We're building a road wheel for a slow rubber-tracked machine, and you have its hub. At 3,000 hubs a year it should stay simple.

Measure from the wheel's middle plane. Two dished steel discs, with 58.3 mm bores, are welded on with their inner faces at ±31 mm; the track's guide lugs run between them and come in to a radius of 51 mm. The hub turns on a fixed 20 mm axle, on two 6204 bearings (47 mm outside, 14 mm wide). Outside each bearing sits a 28 × 47 × 7 mm shaft seal. Frame plates stand at ±78 mm. One wheel may carry 2.4 kN when it runs over a stone, with 1.4 kN sideways in a turn. It runs in mud and water.

The hub is round throughout and has to be welded, so it is turned from thick-walled S235 tube, one end at a time.

It is 132 mm long, which leaves 12 mm to each frame plate. Between the discs the outside is 62 mm, and beyond them 58 mm. The two shoulders at ±31 mm set the discs' spacing without a fixture. The guide lugs push the discs outward, and the welds take that. At 31 mm radius, the collar stays 20 mm below the lugs.

Each end has one 46.98 mm bore, 22 mm deep, for both bearing and seal: 14 mm for the bearing and 8 mm for the seal. The fit is a light press. The 42 mm middle bore leaves a step for the outer ring to stand on. Over the seats the wall is only 5.5 mm, and welding would pull them out of round, so they are bored to size afterwards. A 1 mm chamfer leads bearing and seal in.

CAD program (CadQuery, mm):

```python
"""Wheel hub."""

import cadquery as cq

LEAD_IN = 1  # chamfer on shaft ends and bores
SEAT_PRESS = 0.02
WHEEL_BEARING = (20, 28.6, 47, 14)  # 6204-2RS: bore, inner ring, outside, width
SEAL_ROOM = 8
SEAT_DEPTH = WHEEL_BEARING[3] + SEAL_ROOM
DISH_IN = 31
HUB_D = 58
HUB_COLLAR_D = 62
HUB_BORE = 42
HUB_HALF = 66


def both_ends(points):
    """Completes (radius, z) or (y, z) points given for one half by their mirror in the second coordinate."""
    return [*points, *((a, -b) for a, b in reversed(points))]


def bearing_seat(half):
    """The inside of a wheel's hub from its middle bore to the end face, with a seat for a 6204 and its seal."""
    seat, floor = (WHEEL_BEARING[2] - SEAT_PRESS) / 2, half - SEAT_DEPTH
    return [(HUB_BORE / 2, floor), (seat, floor), (seat, half - LEAD_IN), (seat + LEAD_IN, half)]


outside = [(HUB_D / 2 - LEAD_IN, HUB_HALF), (HUB_D / 2, HUB_HALF - LEAD_IN), (HUB_D / 2, DISH_IN), (HUB_COLLAR_D / 2, DISH_IN)]
hub = (
    cq.Workplane("XZ")
    .polyline(both_ends([*bearing_seat(HUB_HALF), *outside]))
    .close()
    .revolve(360, (0, 0, 0), (0, 1, 0))
)

result = hub
```
